On a small tail rotor, a bronze slider moves along the shaft to set the pitch of two blades. Your part sits on the slider, turns with it at 6,300 rpm and drives two short links.

Datum: shaft axis and blade plane. X runs along one blade, Z outward along the shaft.

- The slider is 9.96 mm across and ends at Z -12.5.
- A bearing's inner ring, 12.9 mm across, has its face at Z -26.5. Your part must hold that ring in place, touching nothing else of the bearing.
- Each link is flat and lies against a face at X = ±9, on the side toward the shaft. Its lower eye is at Y = ±14 (same sign as X), Z -20, on an M3 shoulder screw with 4 mm of thread.

A stalled servo pushes the slider with about 360 N. Quantity: 30 a year.

Each link carries half the push, 180 N. At 6,300 rpm the part must also be light and balanced, so I mill it from 7075 as an S-shaped plate that looks the same after half a turn.

The plate is 6 mm thick, centred on Z -20 where the links attach. Its arms are 6 mm wide, from X 9 to 15, which gives the shoulder screws their full 4 mm of thread. With the force about 5.5 mm from the arm's root, bending there is 990 / 36 = 28 MPa.

The 10 mm bore leaves a film of retaining compound on the slider, so no clamp screw upsets the balance. A 12.6 mm boss reaches down to Z -26.5 and presses on the bearing's inner ring alone. A 1.6 mm radius at each arm's root eases the notch in a part that is loaded at every change of pitch.

The model, in OpenSCAD:

```openscad
// Pitch yoke.

$fn = 96;

TAIL_Y = -70;
LEVER_PIVOT = [28, -41];
TAIL_GRIP_X = 9;
TAIL_ARM = 14;
TAIL_LINK = 20;

eps = 0.01;

function unit(v) = v / norm(v);

// The points that round corner p, between its neighbours a and b.
function corner(a, p, b, r, steps = 24) =
    r == 0 ? [p] :
    let (
        u = unit(a - p),
        v = unit(b - p),
        h = acos(u * v) / 2,
        centre = p + unit(u + v) * r / sin(h),
        start = p + u * r / tan(h) - centre,
        from = atan2(start[1], start[0]),
        sweep = sign(u[1] * v[0] - u[0] * v[1]) * (180 - 2 * h)
    )
    [for (i = [0:steps])
        let (t = from + sweep * i / steps)
        centre + r * [cos(t), sin(t)]];

function xy(c) = [c[0], c[1]];

// A face through corners [u, v, radius].
module outline(corners) {
    n = len(corners);
    polygon([
        for (i = [0:n - 1])
            each corner(
                xy(corners[(i + n - 1) % n]),
                xy(corners[i]),
                xy(corners[(i + 1) % n]),
                corners[i][2]
            )
    ]);
}

SLIDER_Z = TAIL_Y - LEVER_PIVOT[1];

x = TAIL_GRIP_X;
half = [
    [x, 8.5, 1.6],
    [x, TAIL_ARM + 3.5, 0],
    [x + 6, TAIL_ARM + 3.5, 1],
    [x + 6, 1, 6],
    [5, -8.5, 6]
];

module yoke() {
    difference() {
        union() {
            translate([0, 0, -3 - TAIL_LINK])
                linear_extrude(6)
                    outline(concat(half, [for (c = half) [-c[0], -c[1], c[2]]]));
            translate([0, 0, SLIDER_Z + 2.5])
                cylinder(d = 12.6, h = -TAIL_LINK - SLIDER_Z - 2.5);
        }
        translate([0, 0, SLIDER_Z])
            cylinder(d = 10, h = -SLIDER_Z);
        for (side = [1, -1])
            translate([side * (x + 3), side * TAIL_ARM, -TAIL_LINK])
                rotate([0, 90, 0])
                    cylinder(d = 3, h = 6 + 2 * eps, center = true);
    }
}

yoke();
```
